This lever turns the pull of a gripper's screw into the closing of a finger. Datum is its pivot pin. A second pin, 46 mm away, carries the finger. Both pins are hardened, 3 mm m6, fixed in the lever and turning in bushes elsewhere. A third 3 mm pin, on the crosshead, slides along a straight line parallel to the tool axis, 16 mm from the pivot on the gripper's inner side. As it moves, the line between the first two pins must swing from 22° outward to 37° inward of the tool axis.

The lever works in a gap 3.7 mm wide. A parallel link, 7 mm wide, pivots 13 mm further out in the same gap. If one finger bears alone, the crosshead pin pushes with up to 400 N along the tool axis. We need 1,200 a year, dry running, indoors.

The crosshead pin runs straight while the lever turns, so its distance from the pivot changes from 16 to about 18.5 mm. It therefore works in a slot, 3.2 mm wide. I set the slotted arm 7.5° off square to the finger arm. The swing of 22° and 37° then becomes about 30° to each side, which keeps the slot shortest.

At the end of the swing 400 N gives 400 x 16 / cos² 30° = 8.5 N m at the pivot. Through the pin hole the finger arm is 7 mm wide and 3 mm thick, and sees about 380 MPa. Mild steel would yield. Wear steel of 450 HB has ample strength and also resists the sliding pin. It comes hardened, so nothing distorts after cutting. The outline and slot are cut by laser; the two pin holes are reamed in a jig for the press fit. They are 2.99 mm, so an m6 pin is 0.012 to 0.018 mm larger, which stresses the hole's edge to about 800 to 1,200 MPa. This steel yields at about 1,200. Holes of 2.98 mm would be too tight for it: they leave 0.022 to 0.028 mm, and 205,000 x 0.022 / 3 = 1,500 MPa or more. At 3 mm thick it leaves 0.7 mm of the gap. Being flat, one shape serves all eight places.

The model, in build123d:

```python
"""Gripper crank."""

import math
from dataclasses import dataclass
from build123d import *

PIN_D = 3
KNUCKLE_L, KNUCKLE_W, KNUCKLE_T, CRANK_R = 46, 7, 3, 16
CRANK_LEAD = 7.5
UP, DOWN = (0, 0, 1), (0, 0, -1)
PITCH = {2: .4, 2.5: .45, 3: .5, 4: .7, 5: .8, 6: 1, 8: 1.25, 10: 1.5}  # ISO 261, coarse


@dataclass(frozen=True)
class Bore:
    """A drilled hole: its mouth, its direction, its size and the depth that has this size."""
    at: tuple
    along: tuple
    d: float
    depth: float
    kind: str = "drill"  # or "tap" or "ream"
    blind: bool = False
    sink: float = 0  # diameter of a 90 degree countersink
    recess: tuple = ()  # diameter and depth of a counterbore
    spare: float = 2.5  # pitches of drilled hole under a blind thread

    drill_d = property(lambda h: h.d - PITCH[h.d] if h.kind == "tap" else h.d - 0.2 * (h.kind == "ream"))
    drill_depth = property(lambda h: h.depth + h.blind * (h.spare * PITCH[h.d] if h.kind == "tap" else 0.5 * (h.kind == "ream")))
    point = property(lambda h: h.drill_d / 2 / math.tan(math.radians(59)))


def spun(outline):
    """The solid of an (r, z) outline about z."""
    return Solid.revolve(Face(Wire.make_polygon([(r, 0, z) for r, z in outline])), 360, Axis.Z)


def drill(holes):
    """Cuts holes in the part that is being built; a blind one ends in the drill's point."""
    tools = []
    for h in holes:
        r, core = h.d / 2, h.drill_d / 2
        mouth = [(h.sink / 2, -0.3), (h.sink / 2, 0), (r, h.sink / 2 - r)] if h.sink else [(r, -0.3)]
        if h.recess:
            mouth = [(h.recess[0] / 2, -0.3), (h.recess[0] / 2, h.recess[1]), (r, h.recess[1])]
        below = [(core, h.depth), (core, h.drill_depth)] * (h.kind != "drill") + [(0, h.drill_depth + h.point)]
        end = [(r, h.depth), *below] if h.blind else [(r, h.depth + 0.5), (0, h.depth + 0.5)]
        tools.append(Plane(h.at, z_dir=h.along) * spun([(0, -0.3), *mouth, *end]))
    add(tools, mode=Mode.SUBTRACT)


def knuckle_outline(crank):
    """A finger link with its pivot at the origin, along y; the driven one has a slotted crank toward -x."""
    with BuildSketch() as link:
        with Locations((0, KNUCKLE_L / 2)):
            SlotCenterToCenter(KNUCKLE_L, KNUCKLE_W, rotation=90)
        if crank:
            slot = CRANK_R / math.cos(math.radians(31))
            with Locations(Rot(0, 0, 180 - CRANK_LEAD)):
                with Locations((slot / 2, 0)):
                    SlotCenterToCenter(slot, KNUCKLE_W + 1)
                with Locations(((slot + CRANK_R - 0.5) / 2, 0)):
                    SlotCenterToCenter(slot - CRANK_R + 0.5, PIN_D + 0.2, mode=Mode.SUBTRACT)
    return link.sketch


def knuckle_holes():
    """For m6 pins, which are 0.012 to 0.018 larger; a tighter fit would make this hard steel yield."""
    return [Bore((0, y, KNUCKLE_T), DOWN, PIN_D - 0.01, KNUCKLE_T, "ream") for y in (0, KNUCKLE_L)]


crank = True
outline = knuckle_outline(crank)
thickness = KNUCKLE_T
holes = knuckle_holes()

with BuildPart() as plate:
    extrude(outline, amount=thickness, dir=UP)
    if holes:
        drill(holes)

result = plate.part
```
